Cooling water rises through a turning platen shaft and comes back round the outside of this part, which keeps the two streams apart. 40 a year.

Heights from the mouth of its upper seat, up positive:

- Upper seat: bore 18.97, from 0 to 37; a cross way opens into it from 21 upward. The part must hold here by itself.
- Lower socket, in a rotary union: bore 19.2, mouth at -453, floor at -467. Slight leakage is allowed. The part must not be able to fall out of its seat.
- Return water uses the space round it, 26 across at the narrowest.
- Flow 15 l/min at 3 bar, 18 to 30 °C. Both ends turn together, at up to 78 rpm.

Both ends turn together, so no running seal is needed and a plain tube will do. Drawn 304 tube resists the water. It is sawn to 480 mm and centreless ground to 19.01 mm.

That diameter presses into the 18.97 mm seat with 0.04 mm interference and slides into the 19.2 mm socket with 0.19 mm play. The small leak there only passes from supply to return.

Cut square, the upper end would be 0.04 mm too large to start in its seat. Both ends therefore have an outside chamfer 2 mm long at 15°, which narrows their tips to 17.9 mm; with both alike, either end can go up. That leaves 13 mm of full diameter to grip in the seat.

The tube enters the seat by 15 mm and ends 6 mm below the cross way. Its foot stands 2 mm above the socket's floor. If the press fit ever let go, the tube would drop 2 mm and still sit 13 mm deep in its seat, 11 mm of that at full diameter.

The 16.05 mm bore leaves a wall of about 1.5 mm. Water runs through it at 1.2 m/s, and the return space outside is slightly larger in area.

CAD program (CadQuery, mm):

```python
"""Centre tube. Its foot lies on z = 0, 465 below the mouth of the upper seat; TUBE_END and TUBE_TOP are heights over the machine's floor."""

import cadquery as cq

TUBE_D, TUBE_BORE, TUBE_END, TUBE_TOP = 19.01, 16.05, 340, 820
LEAD_L, LEAD_DEPTH = 2, 0.54  # outside chamfer of 15 degrees on both ends, to start the tube in its seat

outside, bore, length = TUBE_D / 2, TUBE_BORE / 2, TUBE_TOP - TUBE_END

result = (
    cq.Workplane("XZ")
    .polyline([(bore, 0), (outside - LEAD_DEPTH, 0), (outside, LEAD_L),
               (outside, length - LEAD_L), (outside - LEAD_DEPTH, length), (bore, length)])
    .close()
    .revolve(360, (0, 0, 0), (0, 1, 0))
)
```
